- This part lets a desk lamp turn on its mounting and carries the feet of its two lower bars.
- Datum: centre of the socket's mouth; x forward, z up.
- Socket: 12.7 mm at the mouth, narrowing 0.5° a side, 31.5 mm deep. Its rim is 20 mm across. The part must also enter straight 12.7 mm sockets.
- Two M4 screws run crosswise at (26, 18) and (2.3, 37.9).
- On each screw turns a 10 mm square bar with a washer on both sides, 11.6 mm over the washers. Bars end 4.5 mm past the screw. They swing from 31° behind upright to 21° below level, forward.
- Two steel plates bear on the part's sides, 17.6 mm apart, and are drawn together by the screws.
- Load: 1 kg of lamp, tipping with 4.5 N m for years and 8.7 N m when pushed.
- 100,000 a year, indoors.

A fork on a pin, moulded in black PA6-GF30, puts all these faces in one piece. The pin is 12.4 mm at the top and has the socket's own 0.5° draft, so the play stays 0.3 mm all the way. A 15 mm collar takes the weight on the rim.

A pin of nylon alone would stand at 4,500 / 187 mm³ = 24 MPa for years and creep. It is therefore moulded round a 6 × 50 mm hardened dowel. Even carrying all of the 8.7 N m, the dowel sees about 410 MPa. It shows 2.5 mm below the pin, where the mould grips it, and ends 1 mm short of the socket's floor.

The fork's cheeks are 3 mm thick and stand 11.68 mm apart on the screws' line, opening by 0.7° a side for the slide. The floor lies 7.4 mm behind the screws' line, because a bar's corner sweeps √(4.5² + 5²) = 6.7 mm. Pockets in both sides leave a 3.5 mm web instead of a thick block.

The model, in FreeCAD:

```python
"""Swivel."""

import math
import FreeCAD as App
import Part
from FreeCAD import Vector

BAR = 10
LOWER_LINK, LOWER_LINK_ANGLE = 31, 140  # from the front bar's pivots to the rear bar's
PIVOT_HOLE = 4.1
WASHER = 0.8
EYE = 5.5
BASE_PIVOT = Vector(26, 0, 18)  # front pivot, from the socket's mouth
RIB = 3.5
DRAFT, BORE_DRAFT, FORK_DRAFT = 1, 0.5, 0.7
COLLAR = (15, 3)
PIN_D, PIN_L = 12.4, 28  # at the collar; it tapers with the socket's draft, 0.3 clear all the way
DOWEL_D, DOWEL_L, DOWEL_OUT = 6, 50, 2.5  # the pin's steel core; the mould grips its end
DOWEL_COVER, DOWEL_PROP = 2.5, (3, 12)  # nylon all round the core; the size and height of two mould pins that steady it
CHEEK, CHEEK_R, FORK_FLOOR = 3, (4.5, 5.5), 7.4  # the cheeks lie behind the plates; the lamp's weight pulls on the larger, rear eye
FAR = 400


def polar(length, angle):
    return Vector(length * math.cos(math.radians(angle)), 0, length * math.sin(math.radians(angle)))


def tan(angle):
    return math.tan(math.radians(angle))


TO_REAR = polar(LOWER_LINK, LOWER_LINK_ANGLE)
PLATE_Y = BAR / 2 + WASHER
BASE_Y = PLATE_Y + CHEEK


def corners(circles):
    """Corners (x, z, radius) of the outline that runs anticlockwise round circles (centre, radius; negative if hollow)."""
    normals = []
    for (a, ra), (b, rb) in zip(circles, circles[1:] + circles[:1]):
        d = b - a
        normals.append(polar(1, math.degrees(math.atan2(d.z, d.x) - math.acos((ra - rb) / d.Length))))
    points = [(c + (m + n) * (r / (1 + m.dot(n))), abs(r)) for (c, r), m, n in zip(circles, normals[-1:] + normals, normals)]
    return [(p.x, p.z, r) for p, r in points]


def rounded(points, y=0, inset=0):
    """A wire at y from corners (x, z, radius); an inset needs every corner convex and round."""
    stops = []
    for (x0, z0, _), (x, z, r), (x1, z1, _) in zip(points[-1:] + points, points, points[1:] + points[:1]):
        corner = Vector(x, y, z)
        if not r:
            stops.append([corner])
            continue
        back = Vector(x0 - x, 0, z0 - z).normalize()
        ahead = Vector(x1 - x, 0, z1 - z).normalize()
        inward = (back + ahead).normalize()
        half = back.getAngle(ahead) / 2
        centre = corner + inward * (r / math.sin(half))
        touching = [corner + back * (r / math.tan(half)), centre - inward * r, corner + ahead * (r / math.tan(half))]
        stops.append([centre + (p - centre) * ((r - inset) / r) for p in touching])
    edges = []
    for stop, following in zip(stops, stops[1:] + stops[:1]):
        if len(stop) == 3:
            edges.append(Part.Arc(*stop).toShape())
        edges.append(Part.LineSegment(stop[-1], following[0]).toShape())
    return Part.Wire(edges)


def drafted(points, start, end):
    """A solid from corners (x, z, radius) at y = start that narrows towards y = end."""
    inset = abs(end - start) * tan(DRAFT)
    return Part.makeLoft([rounded(points, start), rounded(points, end, inset)], True, True)


def turned(points):
    """A solid of revolution about Z from corners (r, z) or (r, z, radius)."""
    profile = rounded([(*p, 0)[:3] for p in points])
    return Part.Face(profile).revolve(Vector(0, 0, 0), Vector(0, 0, 1), 360)


def fork_slot(reach=2 * EYE):
    """The room for the lower bars, open away from the pin."""
    lean = tan(FORK_DRAFT)
    along, up = polar(LOWER_LINK + reach, LOWER_LINK_ANGLE), polar(1, LOWER_LINK_ANGLE - 90)
    points = [
        BASE_PIVOT - along + up * v + Vector(0, s * (PLATE_Y + 0.04 + v * lean), 0)
        for s, v in ((-1, -FORK_FLOOR), (1, -FORK_FLOOR), (1, reach), (-1, reach))
    ]
    return Part.Face(Part.makePolygon(points + points[:1])).extrude(along * 2)


def swivel_outside():
    block = [(Vector(-3, 0, 3.5), 1.5), (Vector(4, 0, 4), 2), (BASE_PIVOT, CHEEK_R[0]), (BASE_PIVOT + TO_REAR, CHEEK_R[1])]
    cheek = drafted(corners(block), 0, -BASE_Y)
    pocket = drafted([(-1.5, 5, 1), (4.5, 5, 1.5), (17.5, 12, 1.2), (-0.5, 27.5, 1.5)], -BASE_Y, -RIB / 2)  # pocket behind each plate
    half = cheek.cut(pocket)
    swivel = half.fuse(half.mirror(Vector(0, 0, 0), Vector(0, 1, 0)))
    for p in (BASE_PIVOT, BASE_PIVOT + TO_REAR):
        swivel = swivel.cut(Part.makeCylinder(PIVOT_HOLE / 2, 2 * BAR, p - Vector(0, BAR, 0), Vector(0, 1, 0)))
    spine, top = DOWEL_D / 2 + DOWEL_COVER, DOWEL_L - PIN_L - DOWEL_OUT + DOWEL_COVER
    pin = turned([(0, -PIN_L), (PIN_D / 2 - PIN_L * tan(BORE_DRAFT), -PIN_L, 1), (PIN_D / 2, 0), (COLLAR[0] / 2, 0), (COLLAR[0] / 2, COLLAR[1] - 0.6), (spine, COLLAR[1]), (spine, top, 3), (0, top)])
    pin = pin.rotated(Vector(0, 0, 0), Vector(0, 0, 1), 115)  # the seam of its round faces lies buried in the cheeks
    props = Part.makeCylinder(DOWEL_PROP[0] / 2, FAR, Vector(0, -FAR / 2, DOWEL_PROP[1]), Vector(0, 1, 0))
    return swivel.fuse(pin).cut(props)


def swivel_dowel():
    return make_dowel().translated(Vector(0, 0, -PIN_L - DOWEL_OUT))


def make_dowel():
    r = DOWEL_D / 2
    return turned([(0, 0), (r - 0.3, 0), (r, 1.2), (r, DOWEL_L - 1.2), (r - 0.3, DOWEL_L), (0, DOWEL_L)])


result = swivel_outside().cut(fork_slot()).cut(swivel_dowel())
Part.show(result)
```
